An engine hood of 3 mm sheet, about 20 kg, rests on a hoop near each end and is screwed to it. From deck level and the middle, the hood's inside rises upright to 24 mm at 487 mm out, slopes in to 315 mm out at 197 mm up, then runs flat across; its bends have a 7 mm inside radius. M8 screws come through at 95 and 285 mm each side on top, and on each slope at 34 and 210 mm, measured along it from its lower corner. They must be undone from outside only. A 4 mm upright frame plate is welded inside the hoop, 35 mm behind the screw line. Someone may lean on the hood with 1 kN, and the engine shakes and warms it. The yearly need is 40.

The hoop gives the frame plate a broad rim for the hood to sit on. It is a 90 mm strip of 4 mm S235, laser-cut and bent four times to the hood's inside line. The frame plate stiffens it, so the strip itself only spreads the load.

The bends have a 5 mm inside radius, so 9 mm outside. That is larger than the hood's 7 mm, so the hoop's corners stay clear and the flats touch.

Eight 9 mm holes lie on the strip's centre line. M8 weld nuts go behind them, so the screws come out from above with one tool. The 90 mm width puts the frame plate near one edge and leaves 25 mm between it and the nuts, enough to weld both. Bending suits 40 a year, since it needs no forming tool of its own.

The part in build123d (millimetres):

```python
"""Hood hoop. X runs forward from the screw line, Y left from the middle, and Z up from 310 mm below deck level."""

import math
from build123d import *

SIDES = (-1, 1)  # right, left
CUT = Mode.SUBTRACT
CLEAR = {3: 3.2, 4: 4.5, 5: 5.5, 6: 6.6, 8: 9, 10: 11, 12: 13.5, 16: 17.5, 20: 22}
BAY_Y = 483
BOX_H = 310
SKIN = 4
BOX_IN = BAY_Y + SKIN
HOOD_TOP = 510
HOOD_TOP_Y = 315
HOOD_LIP = 24
HOOD_T = 3
HOOD_BEND = 9
HOOP_W = 90
HOOD_TOP_SCREWS, HOOD_SIDE_SCREWS = (-285, -95, 95, 285), (0.14, 0.86)


def polygon(*corners):
    """A sketch through corners (x, y), or (x, y, radius) where they are rounded."""
    flat = [c[:2] for c in corners]
    if sum(a[0] * b[1] - a[1] * b[0] for a, b in zip(flat, flat[1:] + flat[:1])) < 0:
        flat.reverse()
    with BuildSketch() as shape:
        Polygon(*flat, align=None)
        for radius in sorted({c[2] for c in corners if len(c) > 2}):
            fillet([v for v in shape.vertices() if any(c[2:] == (radius,) and math.dist(c[:2], (v.X, v.Y)) < 1e-4 for c in corners)], radius)
    return shape.sketch


def folded(line, thickness, radius):
    """Section of bent sheet: the metal lies left of the line, and each bend has that inner radius."""
    spots = [Vector(p) for p in line]
    runs = [(b - a).normalized() for a, b in zip(spots, spots[1:])]
    near, far = [], []
    for spot, before, after in zip(spots, runs[:1] + runs, runs + runs[-1:]):
        other = spot + Vector(0, 0, 1).cross(before + after) * (thickness / (1 + before.dot(after)))
        turn = before.cross(after).Z
        radii = ((), ()) if abs(turn) < 1e-9 else ((radius + thickness,), (radius,))[:: 1 if turn > 0 else -1]
        near.append((spot.X, spot.Y, *radii[0]))
        far.append((other.X, other.Y, *radii[1]))
    return polygon(*near, *far[::-1])


HOOD_HALF = [(BOX_IN, BOX_H), (BOX_IN, BOX_H + HOOD_LIP), (HOOD_TOP_Y, HOOD_TOP - HOOD_T)]
HOOD_LINE = [*HOOD_HALF, *[(-y, w) for y, w in HOOD_HALF[::-1]]]  # where hood and hoops meet


def on_flank(side, share):
    """A place that share of the way up the inside of the hood's flank, z pointing out."""
    (ay, aw), (by, bw) = HOOD_HALF[1:]
    lean = math.degrees(math.atan2(bw - aw, ay - by))
    return Pos(0, side * (ay + (by - ay) * share), aw + (bw - aw) * share) * Rot(-side * lean, 0, 0)


def hood_screws():
    """The screws of one hoop, on its outer face, z pointing out."""
    return [Pos(0, y, HOOD_TOP - HOOD_T) for y in HOOD_TOP_SCREWS] + [on_flank(s, share) for s in SIDES for share in HOOD_SIDE_SCREWS]


with BuildPart() as hoop:
    with BuildSketch(Plane.YZ):
        add(folded(HOOD_LINE, SKIN, HOOD_BEND - SKIN))
    extrude(amount=HOOP_W / 2, both=True)
    with Locations(*hood_screws()):
        Cylinder(CLEAR[8] / 2, 4 * SKIN, mode=CUT)

result = hoop.part
```
